In a bench dispenser the 24 V supply stands below a sliding hood, where a splash could drip in, and beside open vents. It needs a screen. x is from the housing's middle, y from the front wall's rear face, z from the bench.

- Supply: x -146 to -64, y 15 to 114, top at z 46.5, with bare mains terminals at its rear end. It is rated at 50 W and must keep its air.
- Vents: in the housing's left side, whose inner face is at x -153; y 17 to 122, z 16 to 66. Nothing poked through them may reach the terminals.
- Front wall: M3 screws come through it at (-135, 47) and (-75, 47). There is no other fixing. It is 2 mm steel, painted, and earthed through the housing.
- Room to the right ends at x -58.
- Mains wires rise behind y 130 and must stay dry.
- Floor top at z 6.5.
- Load: its own weight and a few drips.
- 500 pieces a year.

A roof and one side wall are enough, since drips come from above and probing from the left. The part is laser-cut and bent from 1 mm DC01 steel and zinc plated. It carries only itself, about 0.15 kg.

The roof lies at z 59, 11.5 mm clear of the supply, and overhangs it by 4 mm on the left and 5 mm on the right. The left wall comes down between vents and terminals to z 14. That leaves 7.5 mm above the floor for air. The right edge turns down by only 8 mm, so warm air leaves on that side.

Everything hangs from a 19 mm flange on the front wall, with two clinched nuts for screws from the other side. The bent edges stiffen the roof, which reaches about 125 mm back from there.

At the rear a lip stands 6 mm above the roof. Water on the roof then runs off at the sides, away from the mains wires.

The screen needs a sure earth: it is metal beside mains terminals, and a wire that comes loose could make it live. The front wall is earthed, but its paint can keep the flange and the screw heads off the metal. An M3 toothed washer therefore goes under each of the two screw heads and bites through the paint; screw and clinched nut then earth the screen. Washer, wall, flange and nut take 0.4 + 2 + 1 + 1.5 = 4.9 mm, so the screws are M3 x 6.

CAD program (build123d, mm):

```python
"""Drip shield. Here y is 5.5 more than in the brief: the front wall's rear face lies at ROD_Y."""

from build123d import *

PLATE = 2
WALL_Y = 3.5  # front wall's front face
CLINCH_D = 4.2  # seat of an M3 clinch nut or standoff
ROD_Y = WALL_Y + PLATE
SHIELD_X, SHIELD_END, SHIELD_Z, SHIELD_T, SHIELD_SCREWS = (-150, -59), 129, (14, 59), 1, [(-135, 47), (-75, 47)]
UP = (0, 0, 1)
AFT = (0, 1, 0)
BELOW = (Align.CENTER, Align.CENTER, Align.MAX)
CUT = Mode.SUBTRACT


def at(point, axis=UP, x=None):
    return Location(Plane(origin=point, z_dir=axis, x_dir=x))


def holes(places, d, depth):
    with Locations(*places):
        Cylinder(d / 2, depth, align=BELOW, mode=CUT)


def bent(corners, t):
    """The section of a sheet, t thick and bent to an inside radius of t; its outer corners run anticlockwise."""
    with BuildSketch(mode=Mode.PRIVATE) as section:
        with BuildLine():
            Polyline(*corners)
            offset(amount=t, side=Side.LEFT, kind=Kind.INTERSECTION)
        make_face()
        for corner in corners[1:-1]:
            outer, inner = section.vertices().sort_by_distance(corner)[:2]
            fillet(outer, 2 * t)
            fillet(section.vertices().sort_by_distance(inner)[0], t)
    return section.sketch


# The screws go in on toothed washers, which bite through the front wall's paint and so earth the screen
SHIELD_NUTS = [at((x, ROD_Y + SHIELD_T, z), AFT) for x, z in SHIELD_SCREWS]

(left, right), (bottom, top), bend = SHIELD_X, SHIELD_Z, 2 * SHIELD_T
front, rear = ROD_Y + bend + 1, SHIELD_END + bend + 1
with BuildPart() as shield:
    with BuildSketch(Plane.XZ.offset(-front)):
        add(bent([(right, top - 8), (right, top), (left, top), (left, bottom)], SHIELD_T))
    extrude(amount=front - SHIELD_END)
    with BuildSketch(Plane.YZ.offset(left + bend)):  # flange on the front wall, and a lip that keeps drips from the mains wires
        add(bent([(front + bend, top), (ROD_Y, top), (ROD_Y, top - 19)], SHIELD_T))
        add(bent([(SHIELD_END - bend, top - SHIELD_T), (rear, top - SHIELD_T), (rear, top + 6)], SHIELD_T))
    extrude(amount=right - left - 2 * bend)
    holes(SHIELD_NUTS, CLINCH_D, SHIELD_T)

result = shield.part
```
